- Links the tops of two arm blocks, left and right, at one end of a drone's body, so that the arms can't swing fore and aft.
- Datum: centreline at the outer face of the body's end wall; x outward, y sideways. The blocks' tops are level.
- M6 threads in the blocks: (-50.4, ±198.2), (-11.5, ±237.0), (21.0, ±204.5) and (67.0, ±250.5).
- Two landing-gear brackets, 14 mm thick at y ±156.4, fill x 1.5 to 26.5 and end 4 mm below the blocks' tops.
- The end wall rises past the blocks' tops out to y ±170.4. M8 screw ends with their nuts stand 7.8 mm out of it at y ±124.4 and ±140.4, 14 mm below the blocks' tops.
- Room: y ±259, and 23 mm above the blocks.
- Load: a 7.5 kg arm at 1 g fore and aft gives each block 45 N m about a vertical axis, opposed left and right.
- Under a cover; 200 a year.

The opposed moments bend the link in its own plane, so it needs width there. I use a channel of 1.5 mm 5052-H32, 68 mm wide, with a 20 mm flange down each long edge. It is weakest just beyond the ends of the inner flange, where some 1,350 mm³ turn 45 N m into 33 MPa.

The flanges also stop the thin web from buckling. The inner one ends 3 mm short of the landing-gear brackets; the outer one runs on to 475 mm. At each end the web spreads into an ear that reaches back to all four screws of its block. That spread lets the screws carry the moment as a couple.

Five 38 mm holes take weight from the middle of the web, where it does least. The blank is laser-cut, with two bends. The 6.3 mm screw holes leave little play, since play here would let the arms move.

The part in CadQuery (millimetres):

```python
"""Root plate."""

import math
import cadquery as cq

CORNER_X = 1332
CORNER_Y = 790
CORNER_ANGLE = 45
ARM_REACH = 655  # from the hinge pins to the rotor axis
PIN_Y = 30
ROOT_PAD_L = 56
CORNER_BOLTS = (8, 24, 40)
PORTS = ((-205, 1), (-150, 1), (-150, -1), (-85, -1))
PORT_BOSS = 12
SHEET = 1.5
STRAP = 1.2
BEAM_HALF = 260
KEEL_END = 758
ROOT_PLATE_X, ROOT_PLATE_FLANGE, ROOT_PLATE_EDGE = (768, 836), 20, 9
SADDLE_T = 14
BOTH = (1, -1)
CORNER_HINGE = (CORNER_X - ARM_REACH * math.cos(math.radians(CORNER_ANGLE)), CORNER_Y - ARM_REACH * math.sin(math.radians(CORNER_ANGLE)))


def sin(angle):
    return math.sin(math.radians(angle))


def cos(angle):
    return math.cos(math.radians(angle))


def tan(angle):
    return math.tan(math.radians(angle))


def flange(x, out, half, height, t):
    """A flange that stands up from a sheet on the XY plane. Its outside lies at x and faces out (1 or -1), and it runs half to each side of the middle."""
    return (
        cq.Workplane("XZ", origin=(0, half, 0))
        .moveTo(x - out * 3 * t, 0)
        .lineTo(x - out * 2 * t, 0)
        .tangentArcPoint((x, 2 * t), relative=False)
        .lineTo(x, height)
        .lineTo(x - out * t, height)
        .lineTo(x - out * t, 2 * t)
        .tangentArcPoint((x - out * 2 * t, t), relative=False)
        .lineTo(x - out * 3 * t, t)
        .close()
        .extrude(2 * half)
    )


END_INSIDE = KEEL_END - STRAP
END_KINK = CORNER_HINGE[1] - (CORNER_HINGE[0] - END_INSIDE) * tan(CORNER_ANGLE) - PIN_Y / cos(CORNER_ANGLE)
END_BOLTS_Y = [END_KINK - ROOT_PAD_L + b for b in CORNER_BOLTS]
SADDLE_Y = END_BOLTS_Y[-1]
PORT_SPOTS = [(x, flank * (PIN_Y - PORT_BOSS / 2 - 1)) for x, flank in PORTS]


def from_corner(x, y):
    """A point of the front left arm block, in the body's plan."""
    return (CORNER_HINGE[0] + x * cos(CORNER_ANGLE) - y * sin(CORNER_ANGLE), CORNER_HINGE[1] + x * sin(CORNER_ANGLE) + y * cos(CORNER_ANGLE))


ROOT_PLATE_SCREWS = [(x, side * y) for x, y in (from_corner(*spot) for spot in PORT_SPOTS) for side in BOTH]


def make_root_plate():
    """A channel across the tops of two arm blocks, which holds their arms against swinging fore and aft. Its top lies on z = 0, and it is drawn upside down. x counts from the middle of the body; the end wall's outer face is at x = 758."""
    (rear, front), edge, bend = ROOT_PLATE_X, ROOT_PLATE_EDGE, 3 * SHEET
    (x0, y0), (x1, y1) = from_corner(*PORT_SPOTS[0]), from_corner(*PORT_SPOTS[-1])
    rear_half, front_half, top = SADDLE_Y - SADDLE_T / 2 - 3, y1 - edge - 4, BEAM_HALF - 3
    half = [(front - bend, top, 3), (x0 - edge + top - y0 - 4, top, 10), (x0 - edge, y0 + 4, 6), (x0 - edge, y0 - edge, 6), (rear + bend, END_KINK + 2, 10)]
    corners = half + [(x, -y, r) for x, y, r in half[::-1]]

    plate = cq.Workplane("XY").polyline([(x, y) for x, y, r in corners]).close().extrude(SHEET)
    for x, y, r in corners:
        plate = plate.edges(cq.selectors.NearestToPointSelector((x, y, SHEET / 2))).fillet(r)

    windows = cq.Workplane("XY", origin=((rear + front) / 2, 0, 0)).rarray(1, 56, 1, 5).circle(19).extrude(SHEET)
    screws = cq.Workplane("XY").pushPoints(ROOT_PLATE_SCREWS).circle(3.15).extrude(SHEET)
    return (
        plate.cut(windows)
        .cut(screws)
        .union(flange(front, 1, front_half, ROOT_PLATE_FLANGE, SHEET))
        .union(flange(rear, -1, rear_half, ROOT_PLATE_FLANGE, SHEET))
    )


result = make_root_plate()
```
